In a small roller pump, the rollers try to drag the soft hose along with them. This part anchors one end of that hose in the housing's wall and leads the water round a right angle to the next hose.

The wall is 3 mm thick. It has a slot 5.5 mm wide, open at the top until a tongue on the cover shuts it to 5.5 mm height. Inside is the pump hose, 4 mm bore and 7.2 mm outside, square to the wall. Outside, a hose of 4 × 6 mm runs parallel to the wall, its axis 7 mm from the outer face. Both hoses are clipped.

The drag reaches 13 N, in either direction, and the water 1 bar. The flow is 230 ml a minute. Each pump has two, turned opposite ways; I want one shape for both. That makes 6,000 a year.

The part must drop into an open slot, then hold 13 N both ways. So the leg through the wall has a 5.4 mm neck between two 8 mm flanges, 3.3 mm apart for the 3 mm wall. Barb and clip hold the hose, and the flanges pass its drag to the wall.

Both legs lie in one plane and the shape is the same above and below it. Turned over, it serves the other side, and the mould parts through that plane with a core pin for each leg. Acetal is stiff and takes up little water. It shrinks by about 2%, more where it is thick; that is 0.1 mm on the neck, as much as its play in the slot, so the mould must allow for it.

Each tail is 4.4 mm across for 6 mm, where the clip sits, and ends in a 4.9 mm barb that stretches the 4 mm hose.

The bores are 2.4 mm through the wall and 2.6 mm in the outer leg, so one pin can meet the other. That leaves 1.5 mm of wall in the neck and 0.9 to 1 mm in the tails.

The model, in CadQuery:

```python
"""Pump elbow. The long leg has a flange on each side of the housing's wall."""

import cadquery as cq

PLATE = 3  # the housing's wall
SPOUT_Y = 22
PUMP_Y = -12
PUMP_BACK = 24
ELBOW_Y, ELBOW_ARM, ELBOW_NECK_D, ELBOW_FLANGE, ELBOW_BORE = SPOUT_Y - PUMP_Y, 4, 5.4, 1.5, 2.6  # two flanged elbows anchor the pump's hose in the housing's wall


def about_x(points):
    """A body of revolution from (x, radius) corners."""
    return cq.Workplane("XY").polyline(points).close().revolve(360, (0, 0, 0), (1, 0, 0))


def barb_line(start):
    """Length and radius of a tail for 4 mm hose."""
    return [(start, 2.2), (start + 6, 2.2), (start + 6, 2.45), (start + 9, 2.1), (start + 9, 0)]


def elbow_pins():
    aft = cq.Workplane("YZ", origin=(-ELBOW_BORE / 2, 0, 0)).circle(ELBOW_BORE / 2).extrude(60)
    port = cq.Workplane("XZ").circle((ELBOW_BORE - 0.2) / 2).extrude(60)
    return aft.union(port)


inner = ELBOW_Y - PUMP_BACK
outer, neck = inner - PLATE - 0.3, ELBOW_NECK_D / 2
long_leg = about_x([(-3.2, 0), (-3.2, 3.2), (outer - ELBOW_FLANGE, 3.2), (outer - ELBOW_FLANGE, 4), (outer, 4), (outer, neck), (inner, neck), (inner, 4), (inner + ELBOW_FLANGE, 4), *barb_line(inner + ELBOW_FLANGE)])
arm = about_x([(0, 0), (0, 2.9), (ELBOW_ARM, 2.9), *barb_line(ELBOW_ARM)])
elbow = long_leg.rotate((0, 0, 0), (0, 0, 1), -90).union(arm).cut(elbow_pins())

result = elbow
```
